A 200 W servo lifts a robot's tool shaft through a 3GT timing belt, 9 mm wide, to a flangeless wheel of 50 teeth. This part drives the belt from the motor's shaft, at 5 motor turns to 3 of the wheel.

The shaft is 11 mm across with a 4 mm key. Measured from its shoulder, the belt runs between 2.5 and 11.5 mm, and the hub of a brake follows at 13.8 mm. A screw in the shaft's end draws brake hub and pulley against the shoulder. Walls stand 21 mm to each side of the axis. The motor gives 1.9 N m at peak, reverses at every stroke and reaches 5,500 rpm. We cannot cut teeth. Yearly number: 1,500.

The ratio of 5:3 against 50 teeth makes this a 30-tooth wheel, 27.9 mm outside. At 1.9 N m the belt pulls 1.9 / 0.0143 = 133 N. Since we cannot cut teeth, it is turned from bought aluminium pulley stock.

The driven wheel has no flanges, so this one must keep the belt in place. The toothed band is 11 mm wide for a 9 mm belt. At each end a seat of 22 mm takes a separate 1 mm rim, which is held by a small lip staked over it. Stock with its teeth running right through could not have rims in one piece.

The whole is 13.8 mm long, so its flat ends fill the space between shoulder and brake hub. The end screw clamps these faces, and friction takes all but the hardest reversals before the key's play can show. A tooth stands over the 1.8 mm deep keyway, where the wall is thinnest.

CAD program (CadQuery, mm):

```python
"""J3 motor pulley. z runs toward the motor: the shaft's shoulder is at z = 13.4, the brake's hub at z = -0.4."""

import math
import cadquery as cq

SLIP = 0.02  # on the diameter of the bore, so that it slides onto the shaft
TIGHT = 0.04  # on the diameter of a seat that is pressed in
KEYS = {11: (4, 2.5, 1.8)}  # DIN 6885 by shaft: width, depth in the shaft and in the hub
SHAFT = 11
BELT_PITCH = 3
PITCH_LINE = 0.38
RIM_RING_T = 1
GROOVE_R, GROOVE_DEPTH, GROOVE_FLANK, GROOVE_TIP = 0.85, 1.14, 10, 0.25  # 3GT pulley groove
LIP = 0.4  # height and overhang of the lip that is staked over a pulley's rim
J3_TEETH = (30, 50)
J3_PULLEY_H = 13
J3_RING_SEAT = 22
J3_FACE_W = J3_PULLEY_H - 2 * RIM_RING_T


def pulley_r(teeth):
    """Outside radius: the belt's cords run a little above it."""
    return teeth * BELT_PITCH / (2 * math.pi) - PITCH_LINE


def toothed_band(teeth, z, width):
    """Toothed pulley stock: round-bottomed 3GT grooves with rounded lips; a tooth stands on +x, over the keyway."""
    tip, flank = pulley_r(teeth), math.radians(GROOVE_FLANK)
    foot = (tip - GROOVE_DEPTH + GROOVE_R * (1 - math.sin(flank)), GROOVE_R * math.cos(flank))
    mouth = (foot[0] + 1, foot[1] + math.tan(flank))
    groove = (
        cq.Workplane("XY")
        .workplane(offset=z)
        .moveTo(*foot)
        .threePointArc((tip - GROOVE_DEPTH, 0), (foot[0], -foot[1]))
        .lineTo(mouth[0], -mouth[1])
        .lineTo(*mouth)
        .close()
        .extrude(width)
        .val()
    )
    grooves = cq.Workplane("XY").polarArray(0, 0, 360, teeth).eachpoint(lambda loc: groove.moved(loc))
    return (
        cq.Workplane("XY")
        .workplane(offset=z)
        .circle(tip)
        .extrude(width)
        .cut(grooves)
        .edges("|Z")
        .filter(lambda e: math.hypot(e.Center().x, e.Center().y) > tip - 0.01)
        .fillet(GROOVE_TIP)
        .rotate((0, 0, 0), (0, 0, 1), 180 / teeth)
    )


# A toothed band between two seats for the rims, with a lip over each rim
r = (J3_RING_SEAT + TIGHT) / 2
pulley = (
    cq.Workplane("XY")
    .circle(r)
    .extrude(J3_PULLEY_H)
    .union(toothed_band(J3_TEETH[0], RIM_RING_T, J3_FACE_W))
    .union(cq.Workplane("XY").workplane(offset=-LIP).circle(r + LIP).extrude(LIP))
    .union(cq.Workplane("XY").workplane(offset=J3_PULLEY_H).circle(r + LIP).extrude(LIP))
)

# Bore, chamfered at both ends
pulley = (
    pulley.faces(">Z")
    .workplane(origin=(0, 0, 0))
    .hole(SHAFT + SLIP)
    .faces("<Z or >Z")
    .edges(cq.selectors.RadiusNthSelector(0))
    .chamfer(0.3)
)

# Keyway
wide, _, deep = KEYS[SHAFT]
result = pulley.cut(cq.Workplane("XY").box(SHAFT / 2 + deep, wide, 100, centered=(False, True, True)))
```
